- Returns a pivoting latch inside a slide rail. Datum: latch pivot, x forward, y across.
- It pushes the latch towards +y through a window at x = 40, 2.1 mm long in x and open up to y = 2.
- It reacts against the rail on the −y side, where web and side wall meet in a hollow corner of 1 mm inside radius, reaching out to y = −9.3.
- The latch's near edge is at y = −1. Its hub takes up everything back from x = 4.6. There is 5.5 mm of depth below the web.
- Release turns the latch 3.2°; its limit is 4.2°.
- Finger force at the latch tip, 85 mm from the pivot, must stay below 15 N.
- No separate fastening. Condensation possible. 100,000 a year.

The space is a strip about 8 mm wide beside the latch, so a coil on the pivot is out and a flat hairpin fits. One end turns across as a toe into the latch window. The other is a 42 mm foot lying in the hollow corner of the rail, which locates it without a fastener.

Between them a 27 mm leg and a bend of 2.55 mm radius do the flexing. The wire is 1.7 mm thick, and the hairpin is formed a little wider than it sits, which gives the preload. Release moves the toe another 2.2 mm. I estimate 5 to 6 N at the tip, preload included, against the 15 N allowed; this needs a test.

The wire is 301 stainless spring steel, which needs no plating against condensation, and a wire former bends it in one go.

The model, in FreeCAD:

```python
"""Latch spring. x and y start at the latch pivot; z = 0 is the back of the slide, 11.5 mm below the underside of the web."""

import FreeCAD as App
import Part
from FreeCAD import Vector
from math import asin, cos, degrees, radians, sin

SLIDE_T = 12.7
BALL_D, BALL_Z = 5, 7.5
RACE_R = BALL_D / 2 + 0.05  # the races are gauged, and the play is set by the grade of the balls
LIP, LIP_WRAP = 1.25, 25  # flat beyond a section's last race, and how far that race wraps the ball
OUTER_H = 46.2
OUTER_T = 1
OUTER_BALL_Y = OUTER_H / 2 - OUTER_T - RACE_R
MIDDLE_T = 1
HEM_GAP = 0.45
INNER_BALL_Y = OUTER_BALL_Y - 2 * (RACE_R + MIDDLE_T) - HEM_GAP
INNER_T = 1.2
INNER_BEND_R = 1
INNER_Z = SLIDE_T - INNER_T
SEAT_X = 40
SEAT_Y = 2
WIRE_D, SPRING_LEG, SPRING_FOOT, SPRING_R, SPRING_SPREAD = 1.7, 27, 42, 2.55, 1


def sind(angle):
    return sin(radians(angle))


def cosd(angle):
    return cos(radians(angle))


def polar(length, angle):
    return Vector(length * cosd(angle), length * sind(angle), 0)


def inner_section():
    reach = RACE_R + INNER_T + INNER_BEND_R
    over = degrees(asin((INNER_Z - INNER_BEND_R - BALL_Z) / reach))
    return [(INNER_BALL_Y - reach * cosd(over), -90 - over, INNER_BEND_R), (0, over + LIP_WRAP, RACE_R), (LIP, 0, 0)]


def spring_path():
    """A hairpin: its toe stands in the latch's window, and its foot lies along the corner of the inner rail."""
    corner = -inner_section()[0][0] - INNER_BEND_R + WIRE_D / 2
    heel_y = corner + SPRING_R * (1 + 2 * cosd(SPRING_SPREAD)) + SPRING_LEG * sind(SPRING_SPREAD)
    z = INNER_Z - INNER_BEND_R

    toe = Vector(SEAT_X, SEAT_Y, z)
    toe_end = Vector(SEAT_X, heel_y, z)
    heel = toe_end - Vector(SPRING_R, 0, 0)  # centre of the heel bend
    leg_start = heel + polar(SPRING_R, SPRING_SPREAD - 90)
    leg_end = leg_start + polar(SPRING_LEG, 180 + SPRING_SPREAD)
    eye = leg_end + polar(SPRING_R, SPRING_SPREAD - 90)  # centre of the eye bend
    foot_start = eye - Vector(0, SPRING_R, 0)
    foot_end = foot_start + Vector(SPRING_FOOT, 0, 0)

    return Part.Wire([
        Part.LineSegment(toe, toe_end).toShape(),
        Part.Arc(toe_end, heel + polar(SPRING_R, (SPRING_SPREAD - 90) / 2), leg_start).toShape(),
        Part.LineSegment(leg_start, leg_end).toShape(),
        Part.Arc(leg_end, eye + polar(SPRING_R, 180 + SPRING_SPREAD / 2), foot_start).toShape(),
        Part.LineSegment(foot_start, foot_end).toShape(),
    ])


path = spring_path()
profile = Part.Wire([
    Part.Circle(Vector(SEAT_X, SEAT_Y, INNER_Z - INNER_BEND_R), Vector(0, -1, 0), WIRE_D / 2).toShape()
])
spring = path.makePipeShell([profile], True, False)

result = spring
Part.show(result)
```
